Under the lower port of a stacked SFP cage, a floor must close the shield between the module and the board, whose face lies 0.25 mm below the port. Measured from the rear cover (x) and up from the board (z), the floor must reach from within 1.5 mm of the connector's face at x = 13.5 to the mouth at 61.2; the cage's sides are 14.5 apart outside and 14.0 inside, and carry barbs 1.3 wide, 1.0 long and 0.3 high at x = 24.7 and 40.3, z = 2.3, while pins with 1.6 wide shoulders stand in both sides from x = 18.8 at a pitch of 7.75, five a side. A ground strap covers the sides ahead of a slanted line from x, z = 45.4, 5.5 to 50.9, 0.4; the plate carries only the module's weight and the few newtons with which the springs above the module press it down, and 200,000 are made a year.

The 0.25 mm between port and board sets the sheet. I use nickel silver, stamped and folded in a progressive die, then nickel plated.

Flanges lap the outside of the cage with 0.05 of play. Two windows in each snap over the barbs, whose tips then stop the plate from dropping. The flanges reach 2.8 up from the board and deepen to 3.8 at the windows, to leave metal beyond them.

Slots at least 2.0 wide pass the first four shoulders a side, and the floor narrows beside the fifth. The slots run right through the bends, so the pins stand in the cage's sides without touching the fold. The flanges stop at x = 48.8 with a 1.9 radius, which clears the strap's slanted edge. Ahead of the last pins the floor is 14.4 wide and rests on the side walls, where it can be laser-spotted. The floor also has five round vents of 2.0.

CAD program (FreeCAD, mm):

```python
"""Bottom plate, drawn upside down: z = 0 is the outside of the cage's roof, and z = H the board's face."""

import FreeCAD as App
import Part
from FreeCAD import Vector

T, R = 0.25, 0.25  # sheet, and its inside bend radius
PORT_W = 14.0
L, W, H = 61.2, PORT_W + 2 * T, 24.2
LAP = 0.05  # play under a flange and in a slot
RELIEF, PUNCH_R = 0.3, 0.12
VENT, VENT_Y = 2.0, 3.9
PLATE_VENTS = (38.5, 5.6)  # x of the middle one, step to the other four
PIN_XS = [18.8 + 7.75 * k for k in range(5)]
PLATE_REAR, PLATE_NOSE_W = 14.4, 14.4
FLANGE_FRONT, FLANGE_Z, FLANGE_R = 48.8, 21.4, 1.9
EAR_XS, EAR_W, EAR_Z = (24.7, 40.3), 3.9, 20.4
PLATE_BARB_Z, PLATE_BARB = 21.9, (1.3, 1.0)  # width, length
PIN_SLOT, SLOT_Y, SLOT_Z = 2.0, 6.85, 23.4
REST_X, REST_W = 20.8, 1.3  # a tab that rests on the wall; it ends where the fold begins


def channel_block(width, top, r):
    """A block from the rim of the flanges up to top, its upper long edges rounded."""
    block = Part.makeBox(
        FLANGE_FRONT - PLATE_REAR, width, top - EAR_Z, Vector(PLATE_REAR, -width / 2, EAR_Z)
    )
    edges = [
        e for e in block.Edges if e.BoundBox.XLength > 1 and e.BoundBox.ZMin > top - 0.01
    ]
    return block.makeFillet(r, edges)


def five_vents(x, step):
    return [(x, 0)] + [(x + a * step, b * VENT_Y) for a in (-1, 1) for b in (-1, 1)]


inside = W + 2 * LAP
plate = channel_block(inside + 2 * T, H, R + T).cut(channel_block(inside, H - T, R))

# outline of the flanges
flanges = Part.makeBox(
    FLANGE_FRONT - PLATE_REAR, 2 * W, H - FLANGE_Z, Vector(PLATE_REAR, -W, FLANGE_Z)
)
corner = [
    e
    for e in flanges.Edges
    if e.BoundBox.XMin > FLANGE_FRONT - 0.01 and e.BoundBox.ZMax < FLANGE_Z + 0.01
]
flanges = flanges.makeFillet(FLANGE_R, corner)
ears = []
for x in EAR_XS:
    ear = Part.makeBox(EAR_W, 2 * W, PLATE_BARB_Z - EAR_Z, Vector(x - EAR_W / 2, -W, EAR_Z))
    ears.append(ear.makeFillet(PUNCH_R, [e for e in ear.Edges if e.BoundBox.YLength > 1]))
plate = plate.common(flanges.multiFuse(ears).removeSplitter())

# slots for the pins
slots = [
    Part.makeBox(PIN_SLOT, W - SLOT_Y, H - SLOT_Z, Vector(x - PIN_SLOT / 2, SLOT_Y, SLOT_Z))
    for x in PIN_XS[:-1]
]
slots.append(
    Part.makeBox(
        REST_X + REST_W / 2 + RELIEF - PIN_XS[0],
        W - SLOT_Y,
        H - SLOT_Z,
        Vector(PIN_XS[0], SLOT_Y, SLOT_Z),
    )
)
slots += [s.mirror(Vector(0, 0, 0), Vector(0, 1, 0)) for s in slots]
plate = plate.cut(slots)

# the floor at the mouth, and the tabs that rest on the sides
nose_x = PIN_XS[-1] + PIN_SLOT / 2
rest_l = W + 2 * (LAP - R)
mouth = Part.makeBox(L - FLANGE_FRONT, 2 * SLOT_Y, T, Vector(FLANGE_FRONT, -SLOT_Y, H - T))
nose = Part.makeBox(L - nose_x, PLATE_NOSE_W, T, Vector(nose_x, -PLATE_NOSE_W / 2, H - T))
rests = Part.makeBox(REST_W, rest_l, T, Vector(REST_X - REST_W / 2, -rest_l / 2, H - T))
plate = plate.multiFuse([mouth, nose, rests]).removeSplitter()

vents = [Part.makeCylinder(VENT / 2, T, Vector(x, y, H - T)) for x, y in five_vents(*PLATE_VENTS)]
plate = plate.cut(vents)

# the windows by which the flanges snap over the barbs
catch_w, catch_l = PLATE_BARB[0] + 4 * LAP, PLATE_BARB[1] + 2 * LAP
catches = [
    Part.makeBox(catch_w, 2 * W, catch_l, Vector(x - catch_w / 2, -W, PLATE_BARB_Z - catch_l / 2))
    for x in EAR_XS
]
plate = plate.cut(catches)

result = plate.removeSplitter()
Part.show(result)
```
